This is the wheel of a small four-wheeled toy wagon for 32 mm track. The wagon weighs up to 280 g and returns its lamp current, 0.1 A, through the wheels.
- Standard: 27.8 mm or more back to back; back of one wheel to the flange face of the other 29.4 at most; tyre at least 5.8 wide, flange at most 2.4 deep, tread coned 1 in 20.
- Axle: 2.5 mm steel wire with a straight knurl, 2.56 over its crests, from 14 to 19 mm from the track's centre line. The wheel's back sits at 14.
- An axle guard's inner face is 24.2 mm from the centre line, with a 2.7 mm hole for the axle. Two tabs of the axle box, one on each side of the hole and 5.4 mm apart, stand 0.5 mm proud of that face. The wheel must limit the axle's end float to 0.5 mm each way.
- The deck's underside is 17 mm above the axle.
- 40,000 a year.

At 40,000 a year a die-cast zinc wheel pays for its die, and it conducts. The die parts at the tip of the flange, and the cored bore is drilled and reamed to 2.5 mm, so the knurl's crests bite by 0.06 on the diameter.

With the back at 14 mm, a 1.3 mm flange gives a check gauge of 28 + 1.3 = 29.3. The tread is 21.6 mm across and the flange 26, so the flange is 2.2 deep. The tyre is 6.2 wide.

The hub does the work of a spacer. It runs 9.7 mm from the back, to 23.7 from the centre line, and so leaves 0.5 to the guard. Its end narrows to 4.2 mm, which keeps the rubbing radius small and lets it pass between the axle box's tabs to reach the guard. Ten spokes, 2.5 mm deep, join hub and rim; the gaps between them taper by 4 degrees so that the casting leaves the die.

The model, in CadQuery:

```python
"""Wheel. Its back is z = 0; the end of its hub limits the end float."""

import cadquery as cq

FRAME_T = 0.8
SILL_Y = 25.5
GUARD_T = 0.5
BACK_TO_BACK = 28
FLANGE_D, FLANGE_T, TREAD_D, TYRE_W, RIM_D = 26, 1.3, 21.6, 6.2, 18.4
SPOKES, SPOKE_W, SPOKE_H, SPOKE_END, HUB_D = 10, 1.8, 2.5, 8.5, 6
AXLE_D = 2.5
HUB_END_D = 4.2
END_FLOAT = 0.5
GUARD_Y = SILL_Y - FRAME_T
HUB_L = GUARD_Y - GUARD_T - END_FLOAT - BACK_TO_BACK / 2


def turned(profile):
    """A round piece about z from its corners (r, z) or (r, z, radius)."""
    points = [p[:2] for p in profile]
    half = cq.Sketch().polygon(points + points[:1])
    for r, z, radius in (p for p in profile if len(p) == 3):
        half = half.reset().vertices(cq.selectors.NearestToPointSelector((r, z, 0))).fillet(radius)
    return cq.Workplane("XZ").placeSketch(half.reset()).revolve(360, (0, 0, 0), (0, 1, 0))


bore = AXLE_D

tread, flange, rim, hub = TREAD_D / 2, FLANGE_D / 2, RIM_D / 2, HUB_D / 2
wheel = turned([(0, 0), (flange, 0, 0.4), (flange, FLANGE_T - 0.5, 0.35), (tread, FLANGE_T, 0.5), (tread - (TYRE_W - FLANGE_T) / 20, TYRE_W, 0.2),
                (rim, TYRE_W), (rim - 0.2, SPOKE_H, 0.4), (hub, SPOKE_H, 0.4), (HUB_END_D / 2, HUB_L, 0.3), (0, HUB_L)])

gaps = (
    cq.Sketch()
    .circle(SPOKE_END)
    .parray(flange / 2, 0, 360, SPOKES)
    .rect(flange, SPOKE_W - 0.4, mode="s")
    .reset()
    .vertices()
    .fillet(0.45)
    .reset()
)
wheel = wheel.cut(cq.Workplane("XY", origin=(0, 0, SPOKE_H)).placeSketch(gaps).extrude(-SPOKE_H, taper=4))

result = wheel.faces(">Z").workplane(origin=(0, 0, 0)).hole(bore)
```
